- What it does: pushes eight disposable tips off the cones of a pipetting head, all at once.
- Datum: the underside of the head's cylinder block, at the middle of the row of cones. At rest the part is held up against this face.
- Cones: eight, 5.5 mm in diameter, 9 mm apart, pointing down through the part.
- Eight steel sleeves, 7 mm outside and 32.5 mm long, surround the cones and touch the tips. They are carried by this part, with their lower ends 42.5 mm below the datum.
- Two 4 mm rods come down through the cylinder block, one 18 mm along the row and 7.5 mm to one side, the other diagonally opposite. Each ends in an M3 thread 6 mm long.
- Motion: 7 mm down and back. The rods push with up to 80 N together.
- Wiped with 70% ethanol; 200 a year.

Eight sleeves must stay parallel round eight cones, which calls for one solid carrier. It is milled from aluminium 6061-T6, 23 x 78 x 20 mm.

Each cone passes through a 5.8 mm bore, with 0.15 mm all round. From below, the bore is opened to 7.1 mm for 10 mm, and its step sets the sleeve's height. Ten millimetres of seat also keeps the long sleeve straight while its adhesive sets. At 9 mm pitch this leaves walls of 1.9 mm between sleeves.

The rods screw into blind M3 threads, 7 mm deep, in the top face. Each lies midway between two cones along the row, with over 4 mm of metal to their bores. As the two are diagonal, their push is centred on the row. The flat top is the stop against the cylinder block.

The model, in CadQuery:

```python
"""Ejector."""

import cadquery as cq

PITCH = 9
CHANNELS = [PITCH * (k - 3.5) for k in range(8)]
NOZZLE_D = 5.5
EJECTOR_H, SLEEVE_Z, SLEEVE_L, SLEEVE_D = 20, -42.5, 32.5, 7
RODS = ((7.5, -18), (-7.5, 18))

COARSE = {3: 0.5, 4: 0.7, 5: 0.8, 6: 1, 8: 1.25}


def threads(points, m, depth):
    """Blind tapped holes, drilled three pitches deeper than the thread."""
    core, floor = m - COARSE[m], depth + 3 * COARSE[m]
    hole = (
        cq.Workplane("XZ")
        .polyline([
            (0, 0),
            (m / 2, 0),
            (m / 2, -depth),
            (core / 2, -depth),
            (core / 2, -floor),
            (0, -floor - 0.3 * core),
        ])
        .close()
        .revolve(360, (0, 0), (0, 1))
    )
    return cq.Workplane("XY").pushPoints(points).eachpoint(hole.val())


ejector = (
    cq.Workplane("XY")
    .box(23, 78, EJECTOR_H, centered=(True, True, False))
    .translate((0, 0, -EJECTOR_H))
    .edges("|Z")
    .fillet(4)
)

ejector = (
    ejector.faces("<Z")
    .workplane(origin=(0, 0, 0))
    .pushPoints([(0, y) for y in CHANNELS])
    .cboreHole(NOZZLE_D + 0.3, SLEEVE_D + 0.1, SLEEVE_Z + SLEEVE_L + EJECTOR_H)
)

result = ejector.cut(threads(RODS, 3, 7))
```
